This is the upright pin on which a field robot's caster swivels; ten a year. All heights are from the top face of the fork's crown, a steel plate 12.7 mm thick that will be bored to suit and becomes one piece with the pin.

Two 30205 taper roller bearings with a 25 mm bore carry it. Their inner rings have their back faces at 11 and 123 mm, facing away from each other. The lower ring must sit fast; the upper one must slide, so that a nut above it can set the play through a washer 40 mm wide and 6 thick. A lip seal for a 35 mm shaft runs at 3 to 10 mm. A cap closes the space at 154 mm, and under the plate there is 32 mm of room above the tyre within 30 mm of the axis.

The wheel trails by 120 mm and carries up to 1,030 N. Mud and water come from below.

The trail turns the wheel's load into bending: 1,030 × 0.12 = 124 N m. At the lower bearing the pin is 25 mm thick, which gives 32 × 124,000 / (π × 25³) = 81 MPa. S355 bears that and welds well to the crown, so a tempered alloy isn't needed.

I turn it from bar. A head of 50 mm, 6 thick, sits under the plate: it bears the caster's weight when the wheel hangs free, and a fillet weld round it takes the wheel's upward push. Above it, a 35 mm length fills the plate, runs in the seal and ends at 11 mm as the shoulder for the lower ring.

The lower seat is ground to 25.018 mm for a press fit, and the shank above it to 24.97 mm so that the upper ring slides. The shank stops 1.5 mm short of that ring's back face, so the nut presses through its washer on the ring and not on the pin. It can't do without that washer: an M16 nut is 24 mm across flats, and the ring's bore is 25. An M16 thread ends at 150.5 mm, under the cap.

The part in build123d (millimetres):

```python
"""Stem."""

from build123d import *

THICK = 12.7
PIVOT_Z = 480
SLIP = 0.03  # comes off the shaft under the upper bearing ring, which a nut draws home
BEAM_H = 150
BEAM_LO = PIVOT_Z - BEAM_H / 2
TAPER = (25, 52, 16.25)  # 30205
TAPER_LO, TAPER_HI = BEAM_LO + 8, BEAM_LO + 120  # the cones' back faces
CROWN_Z = BEAM_LO - 3
STEM_D = 35
STEM_HEAD = (50, 6)
JOURNAL_GRIP = 0.018


def half_section(points):
    """The sketch of a turned piece, from (radius, z) corners."""
    with BuildSketch(Plane.XZ) as section:
        Polygon(*points, align=None)
    return section.sketch


def shaft_section(start, *steps, edge=1):
    """The half section of a stepped shaft from (diameter, end) steps, with a lead-in chamfer on every shoulder."""
    points = [(0, start)]
    for k, (d, end) in enumerate(steps):
        r = d / 2
        low = min(edge, (r - (steps[k - 1][0] / 2 if k else 0)) / 3)
        high = min(edge, (r - (steps[k + 1][0] / 2 if k + 1 < len(steps) else 0)) / 3)
        low, high = round(low, 1), round(high, 1)
        points += [(r - low, start), (r, start + low)] if low > 0 else [(r, start)]
        points += [(r, end - high), (r - high, end)] if high > 0 else [(r, end)]
        start = end
    return points + [(0, start)]


def threaded_end(d, pitch, shoulder, end):
    """The corners of a threaded shaft end, with its relief at the shoulder."""
    root = round(d / 2 - 0.75 * pitch, 1)
    return [(root, shoulder), (root, shoulder + 4), (d / 2, shoulder + 4), (d / 2, end - 1.5), (d / 2 - 1.5, end), (0, end)]


STEM_TOP = TAPER_HI - 1.5 - CROWN_Z
STEM_SEAT = (TAPER[0] + JOURNAL_GRIP, TAPER_LO - CROWN_Z, TAPER_LO - CROWN_Z + 16)  # the lower cone is pressed on
STEM_SHANK = (TAPER[0] - SLIP, STEM_SEAT[2], STEM_TOP)  # the upper cone slides as the nut sets the play
STEM = shaft_section(-THICK - STEM_HEAD[1], (STEM_HEAD[0], -THICK), (STEM_D, STEM_SEAT[1]), STEM_SEAT[::2],
                     STEM_SHANK[::2])[:-1] + threaded_end(16, 2, STEM_TOP, STEM_TOP + 29)
points = STEM

with BuildPart() as piece:
    revolve(half_section(points), Axis.Z)

result = piece.part
```
